Over the electronics of a small quadcopter, a removable cover has to carry a 50 g battery held by a 15 mm wide strap. It rests on three standoffs, 3.5 mm across with M2 threads. Measured from the board centre, with x rearward, they stand at (−24, ±7.5) and (38.4, 0) mm. Round each front standoff is a camera hood's sleeve with two 1.2 mm pads, centred 2.7 mm ahead of and behind the standoff. The pads stand 0.2 mm proud, and the cover must press them flat. The hood's lugs rise past the cover from x = −28.3 forward. The full lift of the rotors, 6 N, may bear on the battery's seat at the board centre. The yearly need is 500, at a low price.

The cover spans 62.4 mm between front and rear standoffs. With 6 N at the board centre the moment is 6 × 24 × 38.4/62.4 = 89 N·mm. I use 1.5 mm phenolic laminate, which is cheap and insulates over the boards. About 12 mm of width is left beside the openings there, so the stress is 20 MPa. A 1 mm plate would also hold, but would bend 3.4 times as far.

Two ears of 3.5 mm radius surround the front screws. They cover the hood's pads, which reach 3.3 mm from the screw, and stop 0.8 mm short of its lugs. The strap slots are 16.7 mm long. The strap passes under the plate between them, so the thin outer webs do not carry the battery. Two angular windows save mass, and the tail tapers to the single rear screw.

The holes are drilled first. The windows are then routed with a fine cutter, and the slots and outline last.

The model, in OpenSCAD:

```openscad
// Top plate.

$fn = 96;

TOP_THICK = 1.5;
M2_HOLE = 2.2;
FRONT_POST = [-24, 7.5];
REAR_POST_X = 38.4;
POSTS = [[FRONT_POST.x, -FRONT_POST.y], FRONT_POST, [REAR_POST_X, 0]];
TOP = [[-24, 9.9, 0], [-15.4, 9.9, 1.5], [-12.5, 12.6, 1], [9.2, 11.1, 1.5], [14.7, 5.2, 1.5], [39.4, 3, 1], [41.4, 1.1, 1]];
EAR_RADIUS = 3.5;
EAR_BLEND = 2;
NOTCH_X = -23.1;
NOTCH_RADIUS = 5.5;
STRAP_SLOT = [[-10.1, 8.4, 0.8], [6.6, 8.4, 0.8], [6.6, 10.2, 0.8], [-10.1, 11.2, 1.5]];
FRONT_WINDOW = [[-14.6, 1.3, 0.8], [-11.7, 4.6, 0.8], [-3.5, 3.9, 0.6], [-6.2, 0, 0.3]];
REAR_WINDOW = [[-3.1, 0, 0.6], [-0.4, 3.6, 0.6], [6.6, 3, 0.6], [8.1, 0, 0.8]];

function xy(corner) = [corner.x, corner.y];
function unit(v) = v / norm(v);

// The points of one corner, rounded between its neighbours.
function corner_arc(before, corner, after) =
    let (
        p = xy(corner),
        r = corner[2],
        u = unit(p - xy(before)),
        v = unit(xy(after) - p),
        turn = atan2(cross(u, v), u * v),
        side = sign(turn),
        centre = p - u * r * tan(abs(turn) / 2) + side * r * [-u.y, u.x],
        start = atan2(u.y, u.x) - 90 * side,
        steps = max(1, ceil($fn * abs(turn) / 360))
    )
    r == 0 ? [p] : [
        for (k = [0:steps])
            let (a = start + turn * k / steps)
            centre + r * [cos(a), sin(a)]
    ];

// A polygon of [x, y, corner radius].
module rounded(corners) {
    n = len(corners);
    polygon([
        for (i = [0:n - 1])
            each corner_arc(corners[(i + n - 1) % n], corners[i], corners[(i + 1) % n])
    ]);
}

// The whole outline, from its +Y half.
module symmetric(half) {
    rounded(concat(half, [
        for (i = [len(half) - 1:-1:0])
            if (half[i].y != 0) [half[i].x, -half[i].y, half[i][2]]
    ]));
}

module notch() {
    translate([NOTCH_X - NOTCH_RADIUS, 0]) circle(NOTCH_RADIUS);
}

// The front edge with both ears, blended into the sides and the notch.
module ears() {
    left = FRONT_POST.x - EAR_RADIUS / 2;
    right = TOP[1].x - EAR_BLEND;
    side_y = TOP[0].y;

    offset(r = EAR_BLEND) offset(delta = -EAR_BLEND)
        difference() {
            offset(r = -EAR_BLEND) offset(delta = EAR_BLEND)
                union() {
                    translate([left, -side_y]) square([right - left, 2 * side_y]);
                    for (i = [0:1])
                        translate(POSTS[i]) circle(EAR_RADIUS);
                }
            notch();
        }
}

module outline() {
    difference() {
        union() {
            symmetric(concat([[FRONT_POST.x - EAR_RADIUS / 2, FRONT_POST.y, 0]], TOP));
            ears();
        }
        notch();
    }
}

module openings() {
    rounded(STRAP_SLOT);
    mirror([0, 1]) rounded(STRAP_SLOT);
    symmetric(FRONT_WINDOW);
    symmetric(REAR_WINDOW);
    for (post = POSTS)
        translate(post) circle(M2_HOLE / 2);
}

linear_extrude(TOP_THICK)
    difference() {
        outline();
        openings();
    }
```
